- Front half of the housing that carries a drone's camera and lets it tilt by hand, from 10° up to 45° down.
- Datum: middle of the tilt axis; distances in mm with the camera level.
- Camera: body 6.6 square, reaching 2.7 forward; lens barrel 6.2 diameter, reaching 4.6 forward.
- Rear half: joins in the upright plane through the axis.
- Bearings: cheeks from 5.1 to 6.4 out on each side, with seats 2.2 wide. On each side an O-ring of 2.0 bore and 0.8 cord, centred on the axis, must be squeezed between housing and cheek to give friction.
- Stop: a fixed crosswise ridge with a top radius of 0.5, centred 1.7 behind and 5.5 below the axis.
- The nose window is 9.5 wide.
- Made without side cores, 50,000 a year.

Parting the housing through its axis gives each half two half-round pins, so both halves draw straight from the mould. I mould this one in ABS.

The ridge's centre is 5.75 mm from the axis. For the underside to touch it at both ends of a 55° travel, it must lie 5.75 × cos 27.5° − 0.5 = 4.6 mm below the axis, which makes the housing 9.2 mm high. A width of 9.0 mm leaves 0.25 mm each side in the window and 0.6 mm beside each cheek, where the 0.8 mm O-ring is squeezed by 0.2 mm. The pins end at 6.5 mm, just past the cheeks.

The camera sits in a pocket 6.8 mm square and 2.7 mm deep, behind a 1.0 mm front wall with a 6.3 mm hole. A ring 0.9 mm high surrounds the barrel as far as its front edge.

CAD program (OpenSCAD, mm):

```openscad
// Camera front. The origin is the middle of the tilt axis, which runs along x; z looks forward, y is up.

$fn = 96;

RIB_DRAFT = 0.6;
GAP = 0.1;
CAMERA_WIDTH = 9.0;
CAMERA_HEIGHT = 9.2;
CAMERA_FRONT = 3.7;
CAMERA_EDGE_R = 0.2;
CAMERA_RING_D = 8.4;
CAMERA_RING_HEIGHT = 0.9;
LENS_D = 6.2;
CAMERA_PIN_D = 2.0;
CAMERA_PIN_X = 6.5;
SENSOR_SIDE = 6.6;
SENSOR_FACE = 2.7;

CORNER_R = 0.5;
PIN_CHAMFER = 0.2;
RING_DRAFT = 5;
RING_EDGE_R = 0.3;
FUNNEL_DRAFT = 12;
eps = 0.01;

top = CAMERA_FRONT + CAMERA_RING_HEIGHT;

// A round of diameter d at its foot, narrowing upward by the draft, with a rounded top edge.
module peg(d, h, draft, edge_r) {
    steps = 16;
    x = d / 2 - (h - edge_r) * tan(draft) - edge_r / cos(draft);
    rotate_extrude()
        polygon([
            [0, 0],
            [d / 2, 0],
            for (i = [0 : steps - 1])
                let (a = draft + (90 - draft) * i / steps)
                    [x + edge_r * cos(a), h - edge_r + edge_r * sin(a)],
            [x, h],
            [0, h]
        ]);
}

// The front half of both pins, in one piece.
module pins() {
    intersection() {
        rotate([0, 90, 0])
            hull() {
                cylinder(d = CAMERA_PIN_D, h = 2 * (CAMERA_PIN_X - PIN_CHAMFER), center = true);
                cylinder(d = CAMERA_PIN_D - 2 * PIN_CHAMFER, h = 2 * CAMERA_PIN_X, center = true);
            }
        translate([-CAMERA_PIN_X - 1, -CAMERA_PIN_D, 0])
            cube([2 * CAMERA_PIN_X + 2, 2 * CAMERA_PIN_D, CAMERA_PIN_D]);
    }
}

module body() {
    hull()
        for (x = [-1, 1], y = [-1, 1])
            translate([x * (CAMERA_WIDTH / 2 - CORNER_R), y * (CAMERA_HEIGHT / 2 - CORNER_R), 0])
                peg(2 * CORNER_R, CAMERA_FRONT, RIB_DRAFT, CAMERA_EDGE_R);
}

module sensor_pocket() {
    side = SENSOR_SIDE / 2 + GAP;
    mouth = side + eps * tan(RIB_DRAFT);
    translate([0, 0, -eps])
        linear_extrude(height = SENSOR_FACE + eps, scale = (side - SENSOR_FACE * tan(RIB_DRAFT)) / mouth)
            square(2 * mouth, center = true);
}

module ring() {
    translate([0, 0, CAMERA_FRONT - eps])
        peg(CAMERA_RING_D + 2 * eps * tan(RING_DRAFT), CAMERA_RING_HEIGHT + eps, RING_DRAFT, RING_EDGE_R);
}

module lens_opening() {
    funnel_r = (CAMERA_RING_D - 1.4) / 2;
    translate([0, 0, CAMERA_FRONT])
        cylinder(
            r1 = funnel_r - CAMERA_RING_HEIGHT * tan(FUNNEL_DRAFT),
            r2 = funnel_r + eps * tan(FUNNEL_DRAFT),
            h = CAMERA_RING_HEIGHT + eps
        );
    translate([0, 0, SENSOR_FACE - eps])
        cylinder(d = LENS_D + GAP, h = top - SENSOR_FACE + 2 * eps);
}

difference() {
    union() {
        pins();
        body();
        ring();
    }
    sensor_pocket();
    lens_opening();
}
```
